At a pick-up station, a horizontal deck carries the moving parts and a clamp block grips the post. This upright piece joins the two.

Datum: middle of the top edge, on the front face.

- Clamp block in front: its flange is 80 mm wide and 60 mm high, level with the top edge. It has four M6 screws, 30 mm either side of the middle, 12 and 48 mm down.
- Deck above: 190 mm wide, with its front edge over the front face. It is held by four M4 screws from above at x = −70, −15, 40 and 75 mm.
- Two stiffening brackets, 10 mm thick, stand behind at x = ±90 mm, each with an M3 screw 33 mm down.
- Load: a hand pushes 100 N in any direction at a point 55 mm left of the middle, 58 mm behind the front face and 66 mm above the top edge.
- 40 a year, indoors.

Its neighbours set the outline: 190 mm wide for the deck and 60 mm high for the clamp. What remains to settle is the thickness, and the threads decide that.

The M4 threads enter the top edge. In a 10 mm plate they keep 3 mm of metal on each side, and the M6 threads get the full 10 mm. The M4 hole at x = 40 mm passes the M6 hole at 30 mm with 5 mm between them.

Strength is no issue. A rearward push of 100 N acts 126 mm above the bottom edge, where the clamp's flange pivots. The upper screws, 48 mm above that edge, share 100 × 126 / 48 = 260 N.

It is milled from 6061 plate on both sides, then drilled and tapped in its top edge. The M3 holes behind are blind, 6 mm of thread. Anodised.

The model, in CadQuery:

```python
"""Back plate. The origin is on the post's axis, level with the top edge: the brief's datum lies at y = 28, and y points to the rear."""

import math
import cadquery as cq

PITCH = {3: 0.5, 4: 0.7, 5: 0.8, 6: 1, 8: 1.25, 16: 2}
TAP_DRILL = {3: 2.5, 4: 3.3, 5: 4.2, 6: 5, 8: 6.8, 16: 14}
DRILL_POINT = 118


def grid(us, vs):
    return [(u, v) for u in us for v in vs]


def both(size, about=0):
    return (about - size, about + size)


DECK_X = both(95)
DECK_Y = (28, 97)
BACK_T, BACK_H = 10, 60
CLAMP_LEVELS = both(18, -BACK_H / 2)
CLAMP_SCREWS = grid(both(30), CLAMP_LEVELS)
GUSSET_T = 10
GUSSET_X = DECK_X[1] - GUSSET_T / 2
GUSSET_TOE = -33
DECK_SCREWS = grid((-70, -15, 40, 75), [DECK_Y[0] + BACK_T / 2])


def tapped(workplane, points, m, depth):
    """Blind: drilled three pitches deeper than the thread."""
    r = TAP_DRILL[m] / 2
    drilled = depth + 3 * PITCH[m]
    point = r / math.tan(math.radians(DRILL_POINT / 2))
    bore = (
        cq.Workplane("XZ")
        .polyline([(0, 0), (m / 2, 0), (m / 2, -depth), (r, -depth), (r, -drilled), (0, -drilled - point)])
        .close()
        .revolve(360, (0, 0, 0), (0, 1, 0))
        .val()
    )
    return workplane.pushPoints(points).eachpoint(lambda loc: bore.moved(loc), useLocalCoordinates=True)


plate = cq.Workplane("XY").box(DECK_X[1] - DECK_X[0], BACK_T, BACK_H, centered=False).translate((DECK_X[0], DECK_Y[0], -BACK_H))

clamp_holes = (
    cq.Workplane("XZ", origin=(0, DECK_Y[0] + BACK_T, 0))
    .pushPoints(CLAMP_SCREWS)
    .circle(6 / 2)
    .extrude(BACK_T)
)
deck_holes = tapped(cq.Workplane("XY"), DECK_SCREWS, 4, 11)
# The rear face's workplane has z along its first axis and x along its second.
gusset_holes = tapped(cq.Workplane("ZX", origin=(0, DECK_Y[0] + BACK_T, 0)), grid([GUSSET_TOE], both(GUSSET_X)), 3, 6)

result = plate.cut(clamp_holes).cut(deck_holes).cut(gusset_holes)
```
